- Clamps a cable lug to a switchgear bushing, then holds an insulating plug. 30,000 a year.
- Datum: the bushing's contact face, z = 0, with z pointing out of the bushing.
- Bushing: M16 thread, 29 deep. The stud goes in first and must seat firmly.
- Lug palm: 6.5 thick on the face, hole Ø17. It may arrive up to 2.5 mm off axis and must be centred. Only the nut may clamp it.
- Two washers, 6 together, then an M12 nut 10.8 high.
- The plug's M12 thread starts at z = 23.3 and is 17 deep. The plug meets rubber 12.6 mm before home; the stud must have entered it by then.
- Clamp force 21 kN, plug torque 30 Nm.
- The fitter works from behind with hand tools; the joint heats and cools daily.

At 21 kN the M12 end sees 21,000 / 84.3 = 249 MPa, so class 8.8 with 640 MPa yield has ample reserve. At this volume the stud is cold-headed from 23MnB4 wire. Its threads are rolled, then it is hardened and zinc plated.

The M16 thread runs the full 29 mm and 1 mm beyond the face. The stud therefore bottoms on its end, and no thread run-out jams in the bushing.

A 25° cone then leads from Ø16 to Ø12. A palm 2.5 mm off axis just meets the Ø12 and slides up the cone to centre. The cone ends at z = 5.3, inside the 6.5 mm palm, so the washer presses on the palm alone.

The stud ends at z = 37. It enters the plug 13.7 mm before home, 1.1 mm ahead of the rubber. A 6 mm hex socket in the end, 5 mm deep, drives it in.

CAD program (CadQuery, mm):

```python
"""Stud. It bottoms in the bushing, whose contact is at z = 0. The M16 thread runs through, with no run-out, into a cone
that centres the palm and ends within it, so the nut clamps the palm alone."""

import math
import cadquery as cq

STUD_FRONT_D = 16
STUD_FRONT_L = 29
STUD_D = 12
STUD_L = 37
PILOT_Z, PILOT_ANGLE = 1, 25
PILOT_END = PILOT_Z + (STUD_FRONT_D - STUD_D) / 2 / math.tan(math.radians(PILOT_ANGLE))
KEY_AF, KEY_DEPTH = 6, 5  # socket for an ISO 2936 hex key

front, rear = STUD_FRONT_D / 2, STUD_D / 2
key_r = KEY_AF / 2 / math.cos(math.radians(30))
socket = (
    cq.Workplane("XY", origin=(0, 0, STUD_L))
    .polyline([(key_r * math.cos(math.radians(a)), key_r * math.sin(math.radians(a))) for a in range(0, 360, 60)])
    .close()
    .extrude(-KEY_DEPTH)
)
stud = (
    cq.Workplane("XZ")
    .polyline([(0, -STUD_FRONT_L), (front - 1.5, -STUD_FRONT_L), (front, 1.5 - STUD_FRONT_L), (front, PILOT_Z),
               (rear, PILOT_END), (rear, STUD_L - 1.5), (rear - 1.5, STUD_L), (0, STUD_L)])
    .close()
    .revolve(360, (0, 0, 0), (0, 1, 0))
    .cut(socket)
)

result = stud
```
